- Leads paint and air tubes round a bend inside a robot's wrist, and keeps them out of the greased gears.
- Datum: the crossing of two axes, 70° apart. The passage runs in on one and out on the other.
- On each axis a hollow bevel gear turns round the liner. Its bore is 62 mm in diameter from 25.2 to 33 mm from the crossing, and narrows to 45 mm beyond.
- In each bore a rotary seal, 50 × 62 × 5 mm, sits on the liner; its outside lip runs on the gear.
- The tubes form a loose 17 mm bundle that shifts as the wrist turns. They may not bend tighter than 20 mm radius.
- The liner must stay still while both gears turn. Nothing can be screwed to it.
- Two in each robot, 200 a year, with no money for moulds.

A curved passage with a stepped collar at each end would need a mould with a swinging core. At 200 a year it is printed in PA12 powder instead, which is smooth and tough enough for tubes that only shift about.

The passage is 45 mm, the same as the gears' bores, so the tubes meet no step. Its centreline has a radius of 46.8 mm, which leaves 24 mm at the inner wall, above the tubes' 20.

Each end has a 61.6 mm collar that lies in the gear's bore with 0.2 mm to spare all round. Beyond the collar a 50 mm neck carries the seal. Because the two bores stand at an angle, the liner cannot turn with either gear, so it needs no fastening.

Printing alone is not good enough for these ends. It holds about ±0.3 mm on the diameter, so a large collar has only 0.05 mm to spare all round, and PA12 that warms by 30 °C takes 0.09 mm. Grease would also creep under the seals along the printed grain. The collars, necks and end faces are therefore printed with 0.5 mm of stock and turned to the sizes drawn, in a fixture that holds the liner by its other end.

The model, in OpenSCAD:

```openscad
// Bend liner. It leads the hose passage from one small bevel to its mate. Its collars lie in their bores, whose angle keeps it from turning.

$fn = 128;

WRIST_ANGLE = 70;  // between neighbouring wrist axes
BEND = [0, WRIST_ANGLE, 0];
FLIP = [180, 0, 0];

WRIST_BORE = 45;
BORE_SEAL = [50, 62];
SEAL_FLOOR = 33;
LINER_D = 58;
LINER_SEAL_AT = 27.5;
LINER_LEG = SEAL_FLOOR - 0.4;

module liner_end() {
    collar_r = BORE_SEAL[1] / 2 - 0.2;
    spigot_r = BORE_SEAL[0] / 2;
    rotate_extrude()
        polygon([
            [0, 23.5],
            [collar_r, 23.5],
            [collar_r, LINER_SEAL_AT - 0.3],
            [collar_r - 0.3, LINER_SEAL_AT],
            [spigot_r, LINER_SEAL_AT],
            [spigot_r, LINER_LEG - 0.4],
            [spigot_r - 0.4, LINER_LEG],
            [0, LINER_LEG]
        ]);
}

// A round bar bent through the wrist angle; its ends lie at leg from the crossing of the axes.
module elbow(d, leg) {
    bend_r = leg / tan(WRIST_ANGLE / 2);
    translate([bend_r, 0, -leg])
        rotate([90, 0, 180])
            rotate_extrude(angle = WRIST_ANGLE)
                translate([bend_r, 0])
                    circle(d = d);
}

difference() {
    union() {
        for (leg = [FLIP, BEND])
            rotate(leg)
                liner_end();
        elbow(LINER_D, LINER_SEAL_AT - 0.5);
    }
    elbow(WRIST_BORE, LINER_LEG + 0.2);
}
```
